This is the middle board of a toy finger's second segment, which turns 80° on a 4 mm pin and is straightened by a rubber band. From the pin's axis, that band comes from behind, doubled to 1.6 mm thick and 1.6 mm high; its front loop is centred 3 mm behind and 7.4 mm up, and pulls with up to 4.4 N. The next joint is 25 mm ahead, and the rear loop of its equal band must bear directly above the pin, at the same height. A cross board, 3 mm thick and notched from above down to 0.5 mm over the axis, stands 11 mm ahead; the cover, 9 mm up, has a 5.92 × 2.92 mm slot there. The cover behind leaves a 6 mm wide slot open over the band's front end. Yearly need: 120,000.

Two bands end within a few millimetres of each other, one pulling back and one pulling forward. I give each its own face on one laser-cut board of 3 mm plywood.

A horn 3 mm wide takes the first band on its front face, 3.8 mm behind the axis. A post takes the next band on its rear face, right above the axis. Between them lies a gap of 3.8 mm for two loops of 1.6 mm, which leaves 0.6 mm. The floor of the gap is 6.6 mm up and carries both at their height.

The horn ends 10 mm up, 1 mm into the open slot of the cover behind, so the band can't climb over it. At its root 4.4 N gives under 1 MPa. The eye has a 4.2 mm hole and turns freely. In front, a 6 mm tab enters the cover, and a notch from below locks with the cross board.

The part in CadQuery (millimetres):

```python
"""Second spine."""

import cadquery as cq

BOARD = 3  # the sheets are sorted to within 0.1, and the laser cuts to within 0.1
GRIP = 0.08  # a slot is so much smaller than its tab
BARB, BARB_L = 0.15, 1.2  # on both edges of a tab or notch: they bring the grip there to 0.38, and to 0.18 at the loose limit
LEAD_IN = 0.5  # on the corners of each tab
PIVOT_HOLE = 4.2
EYE_R = 5.5
DROP = 12  # a pivot lies so far under the top of its cap
UNDER = DROP - BOARD
SECOND = 25
SPINE_TAB, SPINE_BACK, SPINE_END_BACK = 6, 14, 9.5
BAND = 1.6
BAND_WALL = 2 * 0.8
ANCHOR_BACK, ANCHOR_LOW = 25, 2  # its rear seat lies so far behind the pivot
JOINT_SEAT = (-3, 7.4)  # stretched 50 to 115 %: the outer joints wait for 2.2 N of tendon, so the knuckle closes first and the finger wraps
HORN_W, HORN_TOP = 3, 10
HALF_LAP = 0.5
DOWN = 180


def both_edges(edge):
    return [*edge, *[(-x, y) for x, y in reversed(edge)]]


def tab(x, y, width):
    """A tab that rises from (x, y), with lead-ins and barbs."""
    w, middle = width / 2, BOARD / 2
    edge = [(w, 0), (w, middle - BARB_L / 2), (w + BARB, middle), (w, middle + BARB_L / 2), (w, BOARD - LEAD_IN), (w - LEAD_IN, BOARD)]
    return cq.Workplane("XY", origin=(x, y, 0)).polyline(both_edges(edge)).close().extrude(BOARD)


def notch(x, y, width, deep, way):
    """An open slot with lead-ins that grips a board or neck between two barbs; (x, y) is its floor."""
    w, middle = (width - GRIP) / 2, (deep - LEAD_IN) / 2
    barb = [(w, middle - BARB_L / 2), (w - BARB, middle), (w, middle + BARB_L / 2)]
    edge = [(w, 0), *barb, (w, deep - LEAD_IN), (w + LEAD_IN, deep)]
    return (
        cq.Workplane("XY", origin=(x, y, 0))
        .transformed(rotate=(0, 0, way))
        .polyline(both_edges(edge))
        .close()
        .extrude(BOARD)
    )


def patch(x0, x1, y0, y1):
    return cq.Workplane("XY").moveTo((x0 + x1) / 2, (y0 + y1) / 2).rect(abs(x1 - x0), abs(y1 - y0)).extrude(BOARD)


def guide_lap(x):
    return notch(x, HALF_LAP, BOARD, EYE_R + HALF_LAP, DOWN)


def horned_eye(seat, top=HORN_TOP):
    """The eye of a spine, with the horn that takes the return band."""
    front, floor = seat[0] - BAND_WALL / 2, seat[1] - BAND / 2
    horn = (
        cq.Workplane("XY")
        .polyline([(front - HORN_W, floor), (-EYE_R, 0), (0, 0), (0, floor), (front, floor), (front, top), (front - HORN_W, top)])
        .close()
        .extrude(BOARD)
    )
    return cq.Workplane("XY").circle(EYE_R).extrude(BOARD).union(horn)


def band_post(pivot):
    """The front of a spine: the post that anchors the next band and plugs into the cap."""
    post = patch(pivot - ANCHOR_BACK, pivot - SPINE_END_BACK, ANCHOR_LOW + BOARD, UNDER)
    return post.union(tab(pivot - SPINE_BACK, UNDER, SPINE_TAB))


length = SECOND
seat = JOINT_SEAT

result = (
    patch(0, length - SPINE_END_BACK, -EYE_R, seat[1] - BAND / 2)
    .union(horned_eye(seat))
    .union(band_post(length))
    .cut(cq.Workplane("XY").circle(PIVOT_HOLE / 2).extrude(BOARD))
    .cut(guide_lap(length - SPINE_BACK))
)
```
